The cover on a robot arm's joint must keep out dust and splashed drinks (IP54), and this seal lies between the cover and the housing's machined rim. The rim is a slanted cut through a round wall, so in its own plane it is slightly oval, 120 x 123.2 mm outside and 110 x 112.9 mm inside; three 12 mm bosses with M3 threads stand on a 51 mm radius at 60, 180 and 300 degrees from the long axis, the cover's 6 mm round feet come down on them and stop it 1.4 mm above the rim, and its edge overhangs to a radius of 62.4 mm. Three seals are needed a year, and each should survive the cover being opened for service.

With the gap fixed at 1.4 mm by the feet, I use closed-cell foam 2 mm thick. It is squeezed by 0.6 / 2 = 30%, enough to fill the rim's tool marks, and the screws can't crush it further.

The rim is oval by about 3 mm, but a plain ring still covers it. With radii of 55.5 and 61 mm it lies on at least 4.5 mm of the rim all round. Where it stands 1 mm past the rim, the cover's edge hides it.

Water could also come down the screw holes, so the ring has three ears of 7 mm radius on the bosses. Their 6.4 mm holes let the 6 mm feet through with 0.2 mm to spare, and foam surrounds each foot. The ears also locate the soft ring while the cover goes on. It is laser-cut flat from sheet, straight from the drawing.

CAD program (build123d, mm):

```python
"""Large gasket."""

import math
from types import SimpleNamespace as Sizes
from build123d import *

GASKET_T = 2
CAP_FOOT = 6
BOARD_T = 1.6
STANDOFF = 16
STAR_T = 2
FRICTION_T, BRAKE_SPACER_T = 1.5, 1.5  # the brake's friction washers, and the spacer that sets their spring
CARRIER_STANDOFF = 10
CARRIER_T = 5
DISC_GAP = 1.3
CAP_ANGLES = (60, 180, 300)
CABLE_BEND = 3.3  # radius, in diameters
LARGE_SOCKET = Sizes(name="Large", r=54, depth=13, step=58.5, outer=60, lap=2, screw=4, length=12, count=8, inset=7.2, key=8, far_side=-1)


def joint_levels(j):
    """Heights along a joint's axis, from its gear to the arch of its cable. The cap is up, the branch's axis is at 0."""
    j.spigot_end = -j.nose - j.socket.depth
    j.web = j.gear_face - j.web_t
    j.ring0 = j.gear_face + j.spline_w - 1
    j.hat0 = j.ring0 + j.ring_w
    j.shield0 = j.hat0 + j.hat_t
    j.can0 = j.shield0 + j.shield_t
    j.seat = j.can0 + j.can_t
    j.front_bearing = j.can0 - 2 - j.bearing_w
    j.stack0 = j.seat + j.winding
    j.back0 = j.stack0 + j.stack + j.winding + 2
    j.spring0 = j.back0 + j.bearing_w
    j.back_lip = j.spring0 + j.preload.high
    j.back1 = j.back_lip + 2
    j.clutch0 = j.spring0 + j.clutch.high
    j.star0 = j.clutch0 + FRICTION_T
    j.clutch1 = j.star0 + STAR_T + FRICTION_T
    j.clip0 = j.clutch1 + BRAKE_SPACER_T
    j.board0 = j.back1 + STANDOFF
    j.shaft_end = j.board0 - DISC_GAP - 0.2
    j.flat0 = j.clutch0 - 0.7
    j.ring_top = j.board0 + 10
    j.carrier0 = j.board0 + BOARD_T + CARRIER_STANDOFF
    j.carrier1 = j.carrier0 + CARRIER_T
    j.tube_top = j.carrier1 + 0.4
    j.arch = j.ring_top + 3 + CABLE_BEND * j.cable
    return j


LARGE = joint_levels(Sizes(
    name="Large", socket=LARGE_SOCKET, r=60, branch_r=59.4, nose=61.5, branch=76.5, rim=48.5, rim_tilt=13, top=76, crown=14, boss_at=51, boss=6,
    wall=5, shelf_r=46, shelf_top=-11, dowel=(3, 8),
    gear=25, gear_face=-62, gear_r=55, pitch_r=31.8, spline_r=42.5, spline_w=10, race_r=45, ring_w=19, hat_t=3,
    screw=4, gear_count=12, gear_pcd=102, gear_screw=40, out_count=16, out_pcd=77, out_screw=25, web_t=8, shield_t=4, can_t=4,
    stator_r=35, gap_r=25.5, rotor_r=20, stack=22, winding=5, rim_w=2, can_r=38.5, torque=1.5, wire=2.4, lead_hole=7,
    bearing_r=15, bearing_outer=21, bearing_lip=18, bearing_w=7, end_r=14, shaft_bore=12, seal_r=17, seal_lip=13, seal_w=4, tube_r=11, tube_bore=9, tube_flat=10.6,
    preload=Sizes(inner=36, outer=41.6, t=0.5, high=2, newtons=75), tube_bearing=Sizes(bearing_r=10, bearing_outer=13.5, bearing_w=4),
    clutch=Sizes(inner=28.4, outer=34, t=0.6, waves=4.5, turns=6, free=8.4, high=5.5, newtons=320),
    clip=Sizes(t=1.5, groove=26.6, lug=4.7, b=3.2, gap=4.2), flat=13.2, star_r=24, track_r=18.5, disc_r=22.5, pole=2,
    standoff_at=32, board_r=51, cable=5, drop_at=49, axial_plug=240, side_plug=-45, brake_plug=(36, 192), rated=120, peak=150))


def polar(radius, angle):
    return radius * math.cos(math.radians(angle)), radius * math.sin(math.radians(angle))


def circles(points, d):
    """Round holes in a sketch."""
    with Locations(*points):
        Circle(d / 2, mode=Mode.SUBTRACT)


j = LARGE

ears = [polar(j.boss_at, a) for a in CAP_ANGLES]
with BuildPart() as part:
    with BuildSketch():
        Circle(j.r + 1)
        Circle(j.r - j.wall + 0.5, mode=Mode.SUBTRACT)
        with Locations(*ears):
            Circle(j.boss + 1)
        circles(ears, CAP_FOOT + 0.4)
    extrude(amount=GASKET_T)

result = part.part
```
